This piece carries a screw-holding nozzle up and down on a rail block, hanging from a driver plate by a sprung post; 300 are needed a year. From the nozzle holder's top face and the block's mounting face, the block's four M3 threads (25 wide, 20 high) centre 51 up, the holder meets it 0 up with M3 screws at ±5, 4 ahead, the post (pressed end 3.03 mm thick and 8 long) stands 66 up and 4.5 ahead, and two 4 mm stop screws, their tips 34 up, meet it from below at ±18, 6 ahead, after it has come down 2 mm. It must pass a fork 27 mm wide between 22 and 33 up, and stay within ±27 and 68 up under the driver plate, and behind the driver's shelf, which passes 10 ahead, and a blocked nozzle can push 110 N upward, 34 ahead of the block.

A T shape follows from the neighbours. The head of the T is 50 mm wide, to cover the rail block and to land on the stop screws at ±18 mm. The stem is 20 mm wide, and passes the fork with 3.5 mm on each side.

I mill it from 6061-T6 plate, 8 mm thick. The four block screws are sunk into its front, so nothing stands out there.

The push acts 30 mm ahead of the stem's middle: 110 × 30 = 3.3 N m. At the stem's lower end, where two M3 threads take up part of the width, that makes about 23 MPa, far below what the alloy bears.

The post's 3.03 mm end is pressed into a hole reamed to 3 mm in the top edge, with a small lead-in. The hole is 10 mm deep, so the post's end does not strike its bottom.

The model, in CadQuery:

```python
"""Nozzle slide, with x from the bit's axis, and y and z as in the machine: the holder's top face is at z = 309, the block's mounting face at y = 338, and ahead is -y."""

import cadquery as cq

PITCH = {3: 0.5, 4: 0.7, 5: 0.8, 6: 1.0, 8: 1.25}
CLEAR = {3: 3.4, 4: 4.5, 5: 5.5, 6: 6.6}
COUNTERBORE = {3: (6.5, 3.3), 4: (8.0, 4.4), 5: (10.0, 5.4)}  # diameter, depth
BLOCK = (42.1, 32, 16)
BLOCK_SCREWS = (20, 25)
SLIDE_Y = 354
NOZZLE_BLOCK_Z = 360
FACE_Y = SLIDE_Y - BLOCK[2]
TEE_HALF, TEE_Y, TEE_Z, STEM_HALF = 25, 330, (345, 375), 10
POST_Y = 333.5
POST_SEAT = (3, 8)
HOLDER_Z = (298, 309)
HOLDER_SCREWS = [(-5, 334), (5, 334)]


def tap(points, z, m, depth):
    """A blind thread, and the tap drill's hole three pitches deeper."""
    holes = cq.Workplane("XY", origin=(0, 0, z)).pushPoints(points)
    drilled = holes.circle((m - PITCH[m]) / 2).extrude(depth + 3 * PITCH[m])
    thread = (
        cq.Workplane("XY", origin=(0, 0, z))
        .pushPoints(points)
        .circle(m / 2)
        .extrude(depth)
    )
    return drilled.union(thread)


def mirrored(half):
    """A whole outline from its right half."""
    return half + [(-x, z) for x, z in reversed(half)]


def make_nozzle_slide():
    thick = FACE_Y - TEE_Y
    half = [
        (STEM_HALF, HOLDER_Z[1]),
        (STEM_HALF, TEE_Z[0]),
        (TEE_HALF, TEE_Z[0]),
        (TEE_HALF, TEE_Z[1]),
    ]
    slide = (
        cq.Workplane("XZ", origin=(0, FACE_Y, 0))
        .polyline(mirrored(half))
        .close()
        .extrude(thick)
    )

    # the corners between stem and tee, then the tee's outer corners
    slide = (
        slide.edges("|Y")
        .filter(
            lambda e: abs(abs(e.Center().x) - STEM_HALF) < 0.01
            and abs(e.Center().z - TEE_Z[0]) < 0.01
        )
        .fillet(3.2)
    )
    slide = slide.edges("|Y and (>X or <X)").fillet(1)

    # the nozzle block's screws, from the front
    slide = (
        slide.copyWorkplane(cq.Workplane("XZ", origin=(0, TEE_Y, NOZZLE_BLOCK_Z)))
        .rarray(BLOCK_SCREWS[1], BLOCK_SCREWS[0], 2, 2)
        .cboreHole(CLEAR[3], *COUNTERBORE[3])
    )

    # the holder's screws, from below
    slide = slide.cut(tap(HOLDER_SCREWS, HOLDER_Z[1], 3, 7))

    # the post's seat, with its lead-in
    return slide.copyWorkplane(
        cq.Workplane("XY", origin=(0, POST_Y, TEE_Z[1]))
    ).cskHole(POST_SEAT[0], POST_SEAT[0] + 2 * 0.2, 90, depth=POST_SEAT[1] + 2)


result = make_nozzle_slide()
```
